Each rear wheel has a rim in two halves, welded back to back. This is the outer half.

Measure from the plane where the halves meet, outward along the axle:
- The inner half has the same profile and meets this one in a flat ring.
- The wheel's disc ends in a flat ring, 171 to 196 mm in radius, which is welded to the outward side of that joint ring.
- The tyre's bead sits at 231 mm radius, from 73 to 97 mm out, and needs a stop at 97 mm.
- A snap-in valve needs an 11.5 mm hole that can be reached from outside.

The tyre runs without a tube, so the rim holds air. It carries 5.4 kN at rest, three times that in shocks, and 1,800 Nm before the tyre slips. Mud and fertiliser. Ten a year.

A round shell with one wall thickness suits spinning: 3 mm DC01 over a single mandrel, which also makes the other half. Press tools would never pay at ten a year. DC01 stretches well enough for the steps and welds tightly.

From the joint outward:
- A flat ring from 172 to about 199 mm radius gives both the other half and the disc a face to weld to.
- The well has an outer radius of 208 to 210 mm, some 21 mm below the bead seat. One side of the tyre drops into it while the other is levered over the flange.
- The bead seat climbs to 231 mm, and the flange stands up to 248 mm to hold the bead.

The bends have radii of 6 to 9 mm, which the roller can follow. The valve hole goes through the well's wall 42.5 mm from the joint. That is outboard of the disc's weld, so the valve can be reached with the wheel on.

The part in FreeCAD (millimetres):

```python
"""Rear outer rim. z points outward along the axle, from the outward face of the joint ring; the halves meet at z = -3."""

import math
import FreeCAD as App
import Part
from FreeCAD import Vector

REAR_RIM = (3, [(172, 0), (205, 0, 6), (207, 52, 9), (227, 62, 6), (228, 97, 9), (248, 97)])
VALVE_D, VALVE_DOWN = 11.5, 12.5


def outline(corners):
    """A flat face through corners (x, z), or (x, z, radius) where they are rounded."""
    points, parts = [Vector(c[0], 0, c[1]) for c in corners], []
    for k, p in enumerate(points):
        a, b = (points[k - 1] - p).normalize(), (points[(k + 1) % len(points)] - p).normalize()
        if len(corners[k]) > 2:
            r, half = corners[k][2], a.getAngle(b) / 2
            middle = (a + b).normalize()
            parts.append([p + a * (r / math.tan(half)), p + middle * (r / math.sin(half) - r), p + b * (r / math.tan(half))])
        else:
            parts.append([p])
    edges = []
    for part, following in zip(parts, parts[1:] + parts[:1]):
        if len(part) > 1:
            edges.append(Part.Arc(*part).toShape())
        edges.append(Part.LineSegment(part[-1], following[0]).toShape())
    return Part.Face(Part.Wire(edges))


def turns_of(path):
    """The angle by which a path turns left at each corner, in radians."""
    ways = [math.atan2(b[1] - a[1], b[0] - a[0]) for a, b in zip(path, path[1:])]
    return ways, [(b - a + math.pi) % math.tau - math.pi for a, b in zip(ways, ways[1:])]


def alongside(path, by):
    """The path (x, z, radius) that runs by to the right of another."""
    ways, turns = turns_of(path)
    result = []
    for corner, way, angle in zip(path, ways[:1] + ways, [0, *turns, 0]):
        reach, way = by / math.cos(angle / 2), way + angle / 2
        result.append((corner[0] + reach * math.sin(way), corner[1] - reach * math.cos(way), *[r + math.copysign(by, angle) for r in corner[2:]]))
    return result


def spun(sizes):
    thickness, mandrel = sizes
    profile = outline(mandrel + alongside(mandrel, thickness)[::-1])
    return profile.revolve(Vector(0, 0, 0), Vector(0, 0, 1), 360)


def valve_seat(rim):
    """The centre and normal of the valve's hole in the rim's well; its normal points to the axle."""
    (r0, _, _), (r1, z1, _) = rim[1][1:3]
    centre = Vector(r1 - (r1 - r0) * VALVE_DOWN / z1, 0, z1 - VALVE_DOWN)
    return centre, Vector(-z1, 0, r1 - r0).normalize()


rim = REAR_RIM

blank = spun(rim)
centre, normal = valve_seat(rim)
half = blank.cut(Part.makeCylinder(VALVE_D / 2, 8, centre + normal * 2, normal * -1))

result = half
Part.show(result)
```
